- Housing for the worm drive that swings a robotic thumb through 90°. It also has to stop the thumb 3° past each end.
- Datum: X is the swing axis, and the worm lies along Z at y = −9.5. Sizes in mm.
- Wheel: 14 across, 5.5 wide, with 9 hubs in two flanged bushes (10.5 seats, 12 flanges). It enters from −X; a pressed cover, 14.6 across and 1.8 thick, holds the second bush.
- Worm: 8.32 across. Its upper bush needs a 4.5 seat at z = 5 to 7.5. Below, a nut and the motor's nose share an M9 × 0.5 thread from z = −12.8 to −6.7. The motor's 8.98 pilot needs a plain 9 bore from z = −14 to −12.8, and the nut's 8.48 pilot an 8.5 bore above the thread.
- Thumb bracket: fork gap 11.25, lugs of radius 6.3, floor 8.6 from the axis. Its flank lies at y = −4.8 when the arm points along +Z; it swings toward +Y.
- Hand frame: flat seat at y = −17, 22.06 wide in X, M2.5 threads at x = ±8.2, z = −9.5.
- Peak torque 1.9 N m; grease inside. 300 a year.

The bores must hold the worm 9.5 mm from the wheel, so all are cut in one solid piece of 7075, milled from bar and anodised.

The bracket's fork sets the width: 11 mm in the 11.25 mm gap. That leaves 1 mm of wall on each side of the M9 thread. The drum round the wheel has a radius of 8.1 mm, 1 mm outside the 14.2 mm gear room and clear of the fork's floor.

Both stops are part of the housing, so they need no fitting. A horn meets the bracket's flank 3° past the open end. It has a lever of 10 mm, so peak torque presses it with 1.9 N m / 10 mm = 190 N. The fillet at the horn's root is 1.2 mm, which clears the edge of the fork's floor by 0.07 mm. That edge would strike a 1.6 mm fillet first, and the thumb would stop at 2.7°. A chin meets the fork's floor 3° past the closed end.

At the back a plate 22 mm wide and 3.5 mm thick fits the frame's seat, which keeps it square. Two M2.5 screws hold it.

The part in build123d (millimetres):

```python
"""Swing case. The bracket's flank meets its horn at the open end, and the floor of the fork meets its chin at the closed end."""

import math
from build123d import *

MODULE = 0.6
TEETH = 20
WORM_PITCH_D = 7
WHEEL_PITCH_D = MODULE * TEETH
WORM_Y = -(WORM_PITCH_D + WHEEL_PITCH_D) / 2
WHEEL_W = 5.5
END_PLAY = 0.05
AXLE_SEAT_D = 10.5
AXLE_FLANGE = 0.9
ROOM_D, ROOM_HALF, COVER_D = 14.2, WHEEL_W / 2 + END_PLAY + AXLE_FLANGE, 14.6
TOP_SEAT_D = 4.5
WORM_ROOF = 5
TOP_SEAT_Z = 7.5
THRUST_Z = -5.9
NUT_D = 9
NUT_PITCH = 0.5
NUT_PILOT = 1.2
NUT_THREAD_Z = THRUST_Z - NUT_PILOT + 0.4
CASE_W = 11
CASE_BOTTOM = -14
CHEEK_R = 8.1
LINK_W = 15.6
FORK_ROOM = CHEEK_R + 0.2
HORN_ROOT_R, LEAD_IN = 1.2, 0.3  # a 1.6 mm fillet at the horn's root would meet the edge of the fork's floor before the horn does
FLEX_OFFSET = (21, 3)
CROSS_FROM = FORK_ROOM + 0.3
SWING_RANGE = (0, 90)
STOP_OVER = 3
SWING_STOP_Z = 10
PLATE_BACK, PLATE_T, PLATE_W, PLATE_END, PLATE_SCREW = -17, 3.5, 22, 4, (8.2, -9.5)
SWING_CHIN = 6.2
X, Y, Z = Vector(1, 0, 0), Vector(0, 1, 0), Vector(0, 0, 1)
SUB = Mode.SUBTRACT


def polar(r, angle):
    return r * math.cos(math.radians(angle)), r * math.sin(math.radians(angle))


def outline(plane, *corners):
    """A polygon on the plane; a third number rounds that corner."""
    with BuildSketch(plane) as sketch:
        area = sum(a[0] * b[1] - a[1] * b[0] for a, b in zip(corners, corners[1:] + corners[:1]))
        Polygon(*[c[:2] for c in corners[:: 1 if area > 0 else -1]], align=None)
        for c in corners:
            if len(c) > 2:
                fillet(sketch.vertices().sort_by_distance((c[0], c[1], 0))[0], c[2])
    return sketch.sketch


def pane(plane, u0, u1, v0, v1, r=0):
    """A rectangle on the plane, with corners of radius r."""
    return outline(plane, *[(u, v, r) if r else (u, v) for u, v in ((u0, v0), (u1, v0), (u1, v1), (u0, v1))])


def post(at, along, d, length):
    return Solid.make_cylinder(d / 2, length, Plane(origin=at, z_dir=along))


def bore(at, along, d, depth):
    add(post(at, along, d, depth), mode=SUB)


def lead_in(at, along, d):
    add(Solid.make_cone(d / 2 + LEAD_IN, d / 2 - LEAD_IN, 2 * LEAD_IN, Plane(origin=at, z_dir=along)), mode=SUB)


def fork_floor(bend, aside):
    """A place (y, z) on the floor of the bracket's fork, bent about the housing's axis."""
    return tuple(swung((aside, CROSS_FROM), bend))[:2]


def gear_room():
    """Cuts the closed, greased room for worm and wheel, the seats of bushes and cover, and the thread for nut and motor."""
    mouth, side = (0, WORM_Y, CASE_BOTTOM), X * -CASE_W / 2
    for d, z in ((NUT_D, NUT_THREAD_Z), (NUT_D - NUT_PITCH, WORM_ROOF), (TOP_SEAT_D, TOP_SEAT_Z)):
        bore(mouth, Z, d, z - CASE_BOTTOM)
    for d, x in ((AXLE_SEAT_D, CASE_W / 2), (ROOM_D, ROOM_HALF), (COVER_D, -ROOM_HALF)):
        bore(side, X, d, x + CASE_W / 2)
    for at, along, d in ((mouth, Z, NUT_D), ((0, WORM_Y, WORM_ROOF), Z, TOP_SEAT_D), (side, X, COVER_D), (X * ROOM_HALF, X, AXLE_SEAT_D)):
        lead_in(at, along, d)


def swung(point, angle):
    """A place (y, z), turned from +Z toward +Y about the origin."""
    c, s = polar(1, angle)
    return Vector(point[0] * c + point[1] * s, point[1] * c - point[0] * s)


horn = tuple(swung((FLEX_OFFSET[1] - LINK_W / 2, SWING_STOP_Z), -STOP_OVER))[:2]
chin, neck = fork_floor(SWING_RANGE[1] + STOP_OVER, SWING_CHIN), WORM_Y + CASE_W / 2
throat = (neck, -math.sqrt(chin[0] ** 2 + chin[1] ** 2 - neck**2))
with BuildPart() as case:
    with BuildSketch(Plane.YZ) as side:
        with BuildLine():
            Polyline(chin, (CHEEK_R, 0), (horn[0], 0), horn, (PLATE_BACK + PLATE_T, 9), (PLATE_BACK, PLATE_END), (PLATE_BACK, CASE_BOTTOM), (neck, CASE_BOTTOM), throat)
            RadiusArc(throat, chin, -math.hypot(*chin))
        make_face()
        Circle(CHEEK_R)
        for corner, r in (((horn[0], 6), HORN_ROOT_R), (throat, 3.2), ((PLATE_BACK + PLATE_T, 9), 2)):
            fillet(side.vertices().sort_by_distance(corner)[0], r)
    extrude(amount=CASE_W / 2, both=True)
    extrude(pane(Plane.YZ, PLATE_BACK, PLATE_BACK + PLATE_T, CASE_BOTTOM, PLATE_END), PLATE_W / 2, both=True)
    gear_room()
    for side in (-1, 1):
        bore((side * PLATE_SCREW[0], PLATE_BACK, PLATE_SCREW[1]), Y, 2.7, PLATE_T)

result = case.part
```
